Two stepper motors in our dispenser's lifting tower swing arm links above it; we need the plate that carries both and closes the tower, 300 a year. From midway between the shafts, x right and y rearwards, the shafts stand at x = ±15 mm, each motor with a pilot 22 mm across and 2 high and M2.5 threads on a 23 mm square; the tower's walls have M2.5 threads at (±20, -17.5), (10.5, 38) and (10.5, 52), an M4 hose post stands at (4, 22), and a hose bush for a 7 mm hole in 6 mm plate sits at (9, 28). A 3 mm pin on each link, 8 mm from its shaft and ending 4.4 mm above the motor's face, must be stopped at 73° and -155° from x (left: mirrored) against 0.18 N m; the tower sinks through an opening 75 mm wide, y = -24.5 to 60, and is wiped with ethanol.

The distance between the shafts decides where the arm lands, so one plate carries both motors. Their pilots sit in 22.1 mm recesses, milled from below in one set-up.

The hose bush asks for 6 mm of thickness. At 73 × 81.5 mm the plate passes the opening with 1 mm to spare at the sides and rear.

The links' stops are cut into the same plate: an arc-shaped slot round each shaft, 3.4 mm wide and 2.3 mm deep, in which the pin runs 1.6 mm deep. The motor drives the pin against the slot's end with 0.18 N m / 8 mm = 22.5 N, which is about 5 MPa on 3 × 1.6 mm. The slots lie above the pilot recesses, and 6 - 2.2 - 2.3 = 1.5 mm of metal remains between them.

All screw heads are sunk 3 mm deep, below the top face. The plate is milled from 6061, tumbled, and nickel plated for the wiping. Its outer edges have a 0.6 mm chamfer.

CAD program (build123d, mm):

```python
"""Tower lid, seen from above: the brief's datum, midway between the shafts, lies at (0, 42) here, and z = 0 is the underside, on the motors' faces."""

import math
from build123d import *

EDGE = 0.6
TOWER_Y = (22, 98)
TOWER_T = 5
LID_W, LID_T, LID_Y = 73, 6, (19.5, 101)
FRONT_SCREWS = [(x, TOWER_Y[0] + TOWER_T / 2) for x in (-20, 20)]
HOSE_POST = (4, 64)
HOSE_HOLE = (9, 70)
SHAFTS, MOTOR_HOLES = [(-15, 42), (15, 42)], [(x, y) for x in (-11.5, 11.5) for y in (-11.5, 11.5)]
POSE, SWING_BACK, SWING_FORTH = 12, 85, 143  # degrees: the links stand POSE ahead of the line through the shafts
STOP_R = 8
STOP_D = 3
MANIFOLD_Y = 87
MANIFOLD_SCREWS = [(10.5, MANIFOLD_Y + y) for y in (-7, 7)]
CLEAR = {2: 2.4, 2.5: 2.9, 3: 3.4, 4: 4.5}
CUT = Mode.SUBTRACT
FACING = {"+z": Rot(), "-z": Rot(X=180), "+x": Rot(Y=90), "-x": Rot(Y=-90), "+y": Rot(X=-90), "-y": Rot(X=90)}


def at(points, z=0, facing="+z"):
    """Places at plan points and one height, or at points in space, with their z axis facing one way."""
    return [Pos(*(*p, z)[:3]) * FACING[facing] for p in points]


def about(centre, points):
    return [(centre[0] + x, centre[1] + y) for x, y in points]


def block(xs, ys, radius=0, mode=Mode.ADD):
    """A rectangle between two x and two y."""
    with Locations((sum(xs) / 2, sum(ys) / 2)):
        size = abs(xs[1] - xs[0]), abs(ys[1] - ys[0])
        RectangleRounded(*size, radius, mode=mode) if radius else Rectangle(*size, mode=mode)


short = math.degrees(0.2 / STOP_R)  # the stop pin's play in its slot
with BuildPart() as lid:
    with BuildSketch():
        block((-LID_W / 2, LID_W / 2), LID_Y, 6)
    extrude(amount=LID_T)
    chamfer(lid.edges().filter_by(Plane.XY), EDGE)
    with Locations(at(SHAFTS, 0, "-z")):
        CounterBoreHole(3.5, 22.1 / 2, 2.2)  # NEMA 11 face
    with Locations(at([p for s in SHAFTS for p in about(s, MOTOR_HOLES)] + FRONT_SCREWS + MANIFOLD_SCREWS, LID_T)):
        CounterBoreHole(CLEAR[2.5] / 2, 2.5, 3)
    with BuildSketch(Plane.XY.offset(LID_T)):  # the links' stop pins run in these slots
        start = -POSE - SWING_FORTH + short
        SlotArc(Edge.make_circle(STOP_R, Plane(origin=SHAFTS[1]), start, start + SWING_FORTH + SWING_BACK - 2 * short), STOP_D + 0.4)
        mirror(about=Plane.YZ)
    extrude(amount=-2.3, mode=CUT)
    for d, point in ((4, HOSE_POST), (7, HOSE_HOLE)):
        with Locations(point):
            Hole(d / 2)

result = lid.part
```
